Needed: 30,000 a year of the gear that takes the drive from a servo's motor and passes it to the second stage. It turns freely on a fixed pin. Heights in mm from the bush face it rests on.

- Pin Ø1.19, hardened, greased.
- Driven by a 10-tooth brass pinion, module 0.2, profile shift +0.4, 5.2 away, face from −0.5 to 0.8.
- Drives a 45-tooth wheel, module 0.2, shift −0.4, 5.7 away, face from 2.3 to 2.9. All teeth are 20 degrees.
- Another gear on the same pin starts at 3.25.
- Carries 10 mN m at stall and runs at about 7,000 rpm.
- Stripped teeth are the main cause of returns.

The centre distances fix 42 teeth on the wheel and 12 on the pinion. Ten mN m at the pinion's 1.2 mm pitch radius is 8.3 N. With 0.6 mm of face in mesh and a form factor of 0.3, that gives about 230 MPa, and crashes add shocks, so I choose 16MnCr5, case hardened.

Wheel and pinion are moulded in one from steel powder. There is no press joint to slip, and both sets of teeth come out of the same mould in line.

The wheel is only 0.6 mm thick, enough for the light first mesh and within the motor pinion's face. The pinion carries on to 3.1 mm, past the far side of the next wheel, and leaves 0.15 mm to the gear above.

The bore is sized to 1.22 mm before hardening. The 0.03 mm over the pin leaves room for movement in the quench. At this fast stage, play counts for little at the output.

The part in build123d (millimetres):

```python
"""First gear."""

import math
from build123d import *

FINE = 0.2
PRESSURE_ANGLE, TOOTH_DEPTH = 20, 2.3  # degrees, modules
WHEEL_1 = (FINE, 42, -0.4, 0.03)
PINION_1 = (FINE, 12, 0.4, 0.01)


def tip_d(gear):
    module, teeth, shift, _ = gear
    return module * (teeth + 2 + 2 * shift)


FAST_BORE = 1.22
WHEEL_1_T, GEAR_1_L = 0.6, 3.1
GEAR_CHAMFER = 0.1


def toothed(gear, angle=PRESSURE_ANGLE):
    """Involute outline with fully rounded roots and a tooth on +X."""
    module, teeth, shift, thinning = gear
    pitch_r, tip_r = module * teeth / 2, tip_d(gear) / 2
    root_r, base_r = tip_r - TOOTH_DEPTH * module, pitch_r * math.cos(math.radians(angle))
    thickness = module * (math.pi / 2 + 2 * shift * math.tan(math.radians(angle))) - thinning

    def roll(r):
        return math.acos(min(base_r / r, 1))

    def half_tooth(r):
        return thickness / (2 * pitch_r) + math.tan(roll(pitch_r)) - roll(pitch_r) - math.tan(roll(r)) + roll(r)

    def flank(r, side, tooth):
        a = 2 * math.pi * tooth / teeth + side * half_tooth(r)
        return r * math.cos(a), r * math.sin(a)

    # The flanks end where one arc, tangent to both, reaches the root circle
    foot_r = pitch_r
    for _ in range(12):
        half_gap = math.pi / teeth - half_tooth(foot_r)
        foot_r = (root_r + foot_r * math.sin(half_gap) * math.tan((math.pi / 2 - roll(foot_r) - half_gap) / 2)) / math.cos(half_gap)
    radii = [foot_r + (tip_r - foot_r) * k / 4 for k in range(5)]
    edges = []
    for tooth in range(teeth):
        rise = [flank(r, -1, tooth) for r in radii]
        fall = [flank(r, 1, tooth) for r in reversed(radii)]
        crest = Vector(tip_r, 0).rotate(Axis.Z, 360 * tooth / teeth)
        trough = Vector(root_r, 0).rotate(Axis.Z, 360 * (tooth + 0.5) / teeth)
        edges += [Edge.make_spline([Vector(p) for p in rise]), Edge.make_three_point_arc(rise[-1], crest, fall[0]),
                  Edge.make_spline([Vector(p) for p in fall]), Edge.make_three_point_arc(fall[-1], trough, flank(foot_r, -1, tooth + 1))]
    return Face(Wire(edges))


stock = 0
wheel = WHEEL_1
thickness = WHEEL_1_T
pinion = PINION_1
length = GEAR_1_L
bore = FAST_BORE
pinion_turn = 180 / PINION_1[1]
stock = stock

with BuildPart() as gear:
    extrude(Pos(0, 0, -stock) * toothed(wheel), amount=thickness + stock)
    extrude(Location((0, 0, thickness), pinion_turn) * toothed(pinion), amount=length - thickness)
    with Locations((0, 0, length)):
        CounterSinkHole((bore - stock) / 2, bore / 2 + GEAR_CHAMFER, counter_sink_angle=90)

result = gear.part
```
